Design the piston for an 80 mm bore cylinder with a 50 mm rod, working both ways at up to 250 bar.

The rod has a plain end with an M20 thread in its middle. An M20 × 50 socket screw, head 30 mm across and 20 mm high, comes from the piston's far side. The screw's hole must not leak from one side to the other, and a 22 × 3 O-ring is available for that. The piston seal is 80 × 70 × 6, and two guide strips 10 mm wide and 1.5 mm thick carry the side load. Overall length is 65 mm, including whatever holds the rod. When fully out, the piston lands on the gland, whose end face reaches from 52 to 78 mm diameter, with 126 kN. 60 a year.

The strips do the sliding, so the body can be a little small: 79.6 mm, in cast iron, turned. One strip lies on each side of the seal, which keeps the metal off the bore however the rod leans.

The rod's end sits in a socket 20 mm deep and 50.1 mm wide, so the socket takes side loads and the screw only pulls. A 22 mm counterbore hides its head. The 23 mm of iron in between leave 27 mm of the screw in the rod. Pulling at 250 bar puts 77 kN on the rod. Oil also creeps under the rod's end as far as the O-ring, at 28 mm, and brings the screw's load to 110 kN, or 450 MPa on 245 mm². So the screw must be of class 12.9, tightened to about 160 kN, to keep the joint shut. A groove under the rod's end, from 28 to 36 mm diameter and 2.3 mm deep, squeezes a 28 × 3 O-ring by 0.7 mm and seals the hole both ways.

While the cylinder pulls, the oil presses the ring inward, and the 3.5 mm of iron between groove and hole hold it. In a recess without that wall, 250 bar would drive the ring into the 0.5 mm gap round the screw, where it can bridge about 0.1 mm. The 22 × 3 ring would leave only 0.5 mm for the wall, too thin for cast iron, so the cylinder's parts list needs the 28 × 3 ring in its place.

The socket's wall is 60 mm outside and meets the gland first. On about 600 mm² that is 209 MPa, in compression, which suits cast iron.

CAD program (CadQuery, mm):

```python
"""Piston 80."""

import cadquery as cq

PISTON_L = 65
ROD_SEAT = 20
SEAL_GROOVE = 6
PISTON_GROOVE_AT = 18
GUIDE_GROOVE = 10
GUIDE_T = 1.5
GUIDES_AT = (4.5, 28)
ROD = {90: 50, 80: 50, 50: 35}
ROD_PLAY = 0.1
PISTON_SCREW, SCREW_RING_DEPTH = {50: (20, 50), 35: (12, 40)}, 2.3  # by the rod


def turned(*profile):
    """A piece of revolution about z, from its half section as (diameter, z)."""
    return (
        cq.Workplane("XZ")
        .polyline([(d / 2, z) for d, z in profile])
        .close()
        .revolve(360, (0, 0, 0), (0, 1, 0))
    )


def groove(face, floor, z, width=SEAL_GROOVE):
    return [(face, z), (floor, z), (floor, z + width), (face, z + width)]


bore = 80

rod, outside, seat = ROD[bore], bore - 0.4, PISTON_L - ROD_SEAT
(clear, head), ring = {50: (21, 33), 35: (13, 20)}[rod], PISTON_SCREW[rod][0] + 8  # ring: inside diameter of the O-ring and of its groove under the rod's end
rear, front = [groove(outside, bore - 2 * GUIDE_T, z, GUIDE_GROOVE) for z in GUIDES_AT]

result = turned((head + 1, 0), (outside - 3, 0), (outside, 1.5), *rear, *groove(outside, bore - 10, PISTON_GROOVE_AT), *front, (outside, seat - 3.5), (outside - 3, seat - 2),
              (rod + 10, seat - 2), (rod + 10, PISTON_L - 0.5), (rod + 9, PISTON_L), (rod + ROD_PLAY + 1, PISTON_L), (rod + ROD_PLAY, PISTON_L - 0.5), (rod + ROD_PLAY, seat),
              (ring + 8, seat), (ring + 8, seat - SCREW_RING_DEPTH), (ring, seat - SCREW_RING_DEPTH), (ring, seat), (clear, seat), (clear, 22), (head, 22), (head, 0.5))
```
